- Joins the top of a landing leg to a fin on a drone's body.
- Datum: centre of the leg's top end, z up along the leg.
- Leg: aluminium tube, 28 mm outside, 2 mm wall. Up to 45 mm of it may be covered. It has a 5.2 mm cross hole along y at z = -24.
- Fin: flat face in the plane y = 0, above the leg, with M6 threads at x ±10, z 26. The piece's tang lies on the +y side of it. The fin's lower edge crosses the leg's axis at z = 14 or higher and slants by up to 23°; below it the piece may reach past y = 0.
- Worst load: a hard landing pushes 743 N up the leg, on a line 62 mm to the side, so up to 46 N m bends the joint about x. A cross tube lower down ties opposite legs together and takes off an unknown part of this.
- Outdoors, with fertiliser dust and daily hosing.
- The same piece serves all four legs: 80,000 a year.

The joint has to turn a round tube into a flat bolted face and carry 46 N m between them. A die casting in A380 does both in one piece, with a slide forming the bore.

The cast bore is drilled to 28.18 mm, which leaves a sliding fit on the tube and about 3.4 mm of wall. It is 45 mm deep and ends in a cone, so the tube's end bears on metal and the cross bolt isn't left to carry the landing alone. A cast lead-in helps the tube enter.

Two bosses bring the M5 bolt's seats out to 38 mm apart, clear of the round wall.

The tang is 32 mm wide and 12 mm thick. Across the two screw holes only 18.8 mm of width is left, and the full moment gives 46,000 / (18.8 x 12² / 6) = 102 MPa there, or 107 MPa with the tang's 3° draft counted. That is below the alloy's yield of about 160 MPa without the cross tube, whose help is unknown. An 8 mm tang would see 229 MPa, 43% over yield. The M6 screws are 20 mm long, which puts 8 mm of each into the fin. So thick a casting can be porous in its middle, where bending loads it least. The landing test must still watch it. Powder coating keeps fertiliser off. The bore is plugged while the piece is coated, as 0.07 mm a side would take up most of the tube's 0.18 mm of play. That leaves its wall bare, so the tube goes in with jointing compound, which keeps water and fertiliser out of the gap.

The part in OpenSCAD (millimetres):

```openscad
// Leg socket.

$fn = 96;
eps = 0.01;

CLEAR_M6 = 6.6;
SKID_D = 28;
SOCKET_DEPTH = 45;
SOCKET_D = 35;
SOCKET_BORE = 28.18;
SOCKET_BOLT_Z = -24;
TANG_THICK = 12;
TANG_HOLES = [[-10, 26], [10, 26]];
SOCKET_BOSS = 19;

// A round post, d across at its foot; it narrows by the draft angle.
module post(d, length, draft = 0) {
    cylinder(r1 = d / 2, r2 = d / 2 - length * tan(draft), h = length);
}

// A ring or disc from its [radius, z] corners.
module turned(profile) {
    rotate_extrude() polygon(profile);
}

module tang(width = 32, height = 36, r = 5, taper = 3) {
    translate([0, 0, 16])
        hull()
            for (x = [-1, 1], z = [-1, 1])
                translate([x * (width / 2 - r), 0, z * (height / 2 - r)])
                    rotate([-90, 0, 0])
                        post(2 * r, TANG_THICK, taper);
}

module socket_casting() {
    difference() {
        union() {
            turned([
                [0, -SOCKET_DEPTH],
                [SOCKET_D / 2 - 1.5, -SOCKET_DEPTH],
                [SOCKET_D / 2, 1.5 - SOCKET_DEPTH],
                [SOCKET_D / 2, 2],
                [3, 10.6],
                [0, 11]
            ]);
            tang();
            for (side = [1, -1])
                translate([0, side * SOCKET_BOSS, SOCKET_BOLT_Z])
                    rotate([side * 90, 0, 0])
                        post(11, 5, -5);
        }
        // cored, with a lead-in
        turned([
            [0, -SOCKET_DEPTH - eps],
            [SOCKET_BORE / 2 + 0.8, -SOCKET_DEPTH - eps],
            [SOCKET_BORE / 2 + 0.8, -SOCKET_DEPTH],
            [SKID_D / 2 - 0.3, 1.2 - SOCKET_DEPTH],
            [SKID_D / 2 - 1.2, 0],
            [0, 7.5]
        ]);
    }
}

module socket_holes() {
    // seat (blind)
    turned([
        [0, -SOCKET_DEPTH - eps],
        [SOCKET_BORE / 2, -SOCKET_DEPTH - eps],
        [SOCKET_BORE / 2, 0],
        [0, 0.3 * SOCKET_BORE]
    ]);

    // drill (through)
    translate([0, SOCKET_BOSS + eps, SOCKET_BOLT_Z])
        rotate([90, 0, 0])
            cylinder(d = 5.2, h = 2 * SOCKET_BOSS + 2 * eps);
    for (p = TANG_HOLES)
        translate([p[0], TANG_THICK + eps, p[1]])
            rotate([90, 0, 0])
                cylinder(d = CLEAR_M6, h = TANG_THICK + 2 * eps);
}

difference() {
    socket_casting();
    socket_holes();
}
```
